A robot's two forward cameras look out of a housing on top of its neck. The datum is the centre of the housing's front face; z is up, and depth is measured backwards.

- Front window: round-ended, 254 x 74 x 2, flush, bonded in. It carries the cameras, 182 apart, reaching 20 deep.
- Top window: round-ended, 180 x 16 x 2, flush, its middle 24 deep, 41 above the datum.
- A steel upright, 96 x 5, rises from the neck, its rear face 52 deep, up to z = 21. It has M4 threads at x = ±30, z = 0, screwed from behind.
- The neck's top is at z = -41. Camera leads come up in front of the upright.
- Microphones at both ends need sound openings.
- 150 N backwards anywhere on the front.
- A removable unit passes 85 deep.
- Wiped with disinfectant. 100 a year.

Two rebated windows, a slot underneath and inside bosses would need a costly mould with slides. At 100 a year I print the shell in PA12 and paint it white.

It is a round-ended box, 262 x 82 mm and 60 deep, which leaves 25 mm to the passing unit. Walls are 3 mm, and 4 mm at the front, where the window lies in a 2 mm rebate on a 3 mm ledge. The top window is let in the same way.

A slot 98 x 29 mm in the underside lets the upright and the leads in. Two 14 mm bosses reach forward from the rear wall to the upright. A 150 N push at the very end, 131 mm out, loads the nearer screw with 150 × 161 / 60 = 402 N. Under its head that is about 14 MPa, which PA12 carries. The 3 mm rear wall round the boss bends as well, and a push near the top edge pries on both bosses; both are to be tested.

An 8 mm hole at each end lets sound in. A shallow groove runs round the shell.

The part in build123d (millimetres):

```python
"""Camera head. The brief's datum, the centre of the front face, lies at (0, -290, 647) here; z is up, and depth runs along +y."""

from functools import cache
from build123d import *

SIDES = (1, -1)
CLEAR = {3: 3.4, 4: 4.5, 5: 5.5, 6: 6.6, 8: 9}  # clearance holes


def both(*points):
    """Each point and its twin on the other side of the middle."""
    return [(s * a, b) for a, b in points for s in SIDES]


PRINT_T, PANE_T = 3, 2
NECK_TOP = 606
FACE_Z, FACE_W, FACE_H, FACE_Y, FACE_DEEP = 647, 262, 82, -290, 60
VISOR_W, VISOR_H = 254, 74
BROW_W, BROW_L, BROW_Y = 180, 16, -266
EAR_Y, EAR_Z, EAR_D = -246, 630, 8  # microphone ports
FACE_SEAM_Y, FACE_SEAM = -254, (1, 0.6)  # the seam round the head: width, depth
SPINE_W = 96
SPINE_Y = -238
FACE_FIX = both((30, FACE_Z))


def across(y):
    """The plane (x, z) at y, facing the front."""
    return Plane.XZ.offset(-y)


def along(x):
    """The plane (y, z) at x, facing +x."""
    return Plane.YZ.offset(x)


def block(x0, x1, y0, y1, z0, z1, mode=Mode.ADD):
    """A box between limits, in the open part."""
    with Locations(((x0 + x1) / 2, (y0 + y1) / 2, (z0 + z1) / 2)):
        Box(abs(x1 - x0), abs(y1 - y0), abs(z1 - z0), mode=mode)


def bosses(d, points, height, plane=Plane.XY, mode=Mode.ADD):
    """Round bosses that stand on a plane."""
    with Locations(*[plane.location * Pos(a, b, height / 2) for a, b in points]):
        Cylinder(d / 2, abs(height), mode=mode)


def holes(d, points, depth, plane=Plane.XY):
    """Round holes from a plane; a negative depth goes in against its normal."""
    bosses(d, points, depth, plane, Mode.SUBTRACT)


def glazed(plane, w, h, lap):
    """A round-ended opening with a rebate for its window."""
    for less, depth in ((-0.8, PANE_T), (2 * lap, PRINT_T + 1)):
        with BuildSketch(plane) as opening:
            SlotOverall(w - less, h - less)
        extrude(opening.sketch, -depth, mode=Mode.SUBTRACT)


VISOR_PLANE = across(FACE_Y).shift_origin((0, FACE_Y, FACE_Z))
BROW_PLANE = Plane((0, BROW_Y, FACE_Z + FACE_H / 2))


@cache
def make_camera_head():
    with BuildPart() as head:
        with BuildSketch(VISOR_PLANE):
            SlotOverall(FACE_W, FACE_H)
        extrude(amount=-FACE_DEEP)
        fillet(head.edges().group_by(Axis.Y)[-1], 10)
        fillet(head.edges().group_by(Axis.Y)[0], 2)
        with BuildPart(mode=Mode.SUBTRACT) as room:
            with BuildSketch(VISOR_PLANE.offset(-PANE_T - 2)):
                SlotOverall(FACE_W - 2 * PRINT_T, FACE_H - 2 * PRINT_T)
            extrude(amount=PANE_T + 2 + PRINT_T - FACE_DEEP)
            fillet(room.edges().group_by(Axis.Y)[-1], 10 - PRINT_T)
        glazed(VISOR_PLANE, VISOR_W, VISOR_H, 3)
        glazed(BROW_PLANE, BROW_W, BROW_L, 3)
        block(-SPINE_W / 2 - 1, SPINE_W / 2 + 1, BROW_Y, SPINE_Y + 1, NECK_TOP, NECK_TOP + 6, Mode.SUBTRACT)
        bosses(14, FACE_FIX, -6, across(SPINE_Y))
        holes(CLEAR[4], FACE_FIX, -12, across(SPINE_Y))
        holes(EAR_D, [(EAR_Y, EAR_Z)], FACE_W, along(-FACE_W / 2))
        with BuildSketch(VISOR_PLANE.offset(FACE_Y - FACE_SEAM_Y)):
            SlotOverall(FACE_W + 2, FACE_H + 2)
            SlotOverall(FACE_W - 2 * FACE_SEAM[1], FACE_H - 2 * FACE_SEAM[1], mode=Mode.SUBTRACT)
        extrude(amount=-FACE_SEAM[0], mode=Mode.SUBTRACT)
    return head.part


result = make_camera_head()
```
